- Closes a spare port on the source vessel of an ultra-high vacuum system until the laboratory puts an instrument there.
- The stainless steel port follows ISO 3669, size CF63. Its flange is 114 mm across, with eight M8 threads on a 92.2 mm circle, the first at 0°.
- Its face has a recess of 82.5 mm and in it a knife edge of 77.2 mm, whose tip lies 0.65 mm below the face. The copper gasket between the two parts is 2 mm thick, 82.35 mm outside and 63.7 mm inside.
- Load: the atmosphere on the sealed area, and the bolts' pull, which must crush the copper evenly.
- The vessel is baked at 150 °C and must then reach 2e-10 mbar. Joints are tested with helium sprayed from outside.
- Five a year. It is taken off and refitted with a new gasket.

A bake and 2e-10 mbar speak against rubber, so the joint is copper between two knife edges. The blank repeats the port's edge: 77.2 mm across, with its tip 0.65 mm under the face. When the faces meet, each edge has bitten 1 − 0.65 = 0.35 mm into the gasket, and the recess wall keeps the copper from spreading.

It is turned from 304L, which bakes clean and expands with the port, then drilled, and electropolished with the knife edge masked, as the bath eats sharp edges first. Eight 8.4 mm holes let M8 bolts pass into the port's threads.

The air's push is small: 0.101 × π/4 × 77.2² = 470 N. On the 16.3 mm left behind the recess it causes 1.24 × 0.101 × (38.6/16.3)² = 0.7 MPa. The full 17.5 mm serves the bolts, which pull 7.5 mm outside the knife edge and would dish a thin plate.

Two grooves, 1.6 mm wide and 0.6 mm deep, run from rim to recess between bolts. Through them helium reaches the gasket during a leak test.

The part in OpenSCAD (millimetres):

```openscad
// CF63 blank.

$fn = 192;

// CF63
od = 114;
thick = 17.5;
bolts = 8;
bolt_circle = 92.2;
start = 0;
recess = 82.5;
knife = 77.2;

KNIFE_TIP = 0.65;
KNIFE_FLOOR = 1.2;
KNIFE_ANGLE = 20;
KNIFE_BACK = 0.3;
KNIFE_ROOT = 0.4;  // the cutter's radius at the foot of the recess's wall
LEAK_W = 1.6;      // two grooves lead helium to the gasket in a leak test
LEAK_DEPTH = 0.6;
CLEAR = 8.4;       // clearance hole for M8
RIM = 0.5;         // chamfer of the flange's rim
eps = 0.01;

foot = KNIFE_TIP + (recess - knife) / 2 * tan(KNIFE_ANGLE);
root_r = recess / 2 - KNIFE_ROOT;
root_z = foot - KNIFE_ROOT * tan(KNIFE_ANGLE) - KNIFE_ROOT / cos(KNIFE_ANGLE);

// The sealing face's corners, from the axis out to the flange's rim.
knife_edge = [
    [0, KNIFE_FLOOR],
    [knife / 2 - KNIFE_BACK, KNIFE_FLOOR],
    [knife / 2, KNIFE_TIP],
    for (a = [90 + KNIFE_ANGLE : -5 : 0])
        [root_r + KNIFE_ROOT * cos(a), root_z + KNIFE_ROOT * sin(a)],
    [recess / 2, 0],
    [od / 2 - RIM, 0],
    [od / 2, RIM]
];

back = [
    [od / 2, thick - RIM],
    [od / 2 - RIM, thick],
    [0, thick]
];

// A flange whose face lies on z = 0 and looks to -z.
module flange() {
    difference() {
        rotate_extrude()
            polygon(concat(knife_edge, back));
        for (k = [0 : bolts - 1])
            rotate([0, 0, start + 360 * k / bolts])
                translate([bolt_circle / 2, 0, -eps])
                    cylinder(d = CLEAR, h = thick + 2 * eps);
    }
}

leak_angle = (start + 180 / bolts) % (360 / bolts);

module leak_grooves() {
    length = (od - recess) / 2 + 1;
    for (a = [0, 180])
        rotate([0, 0, leak_angle + a])
            translate([(od + recess) / 4 - length / 2, -LEAK_W / 2, -eps])
                cube([length, LEAK_W, LEAK_DEPTH + eps]);
}

difference() {
    flange();
    leak_grooves();
}
```
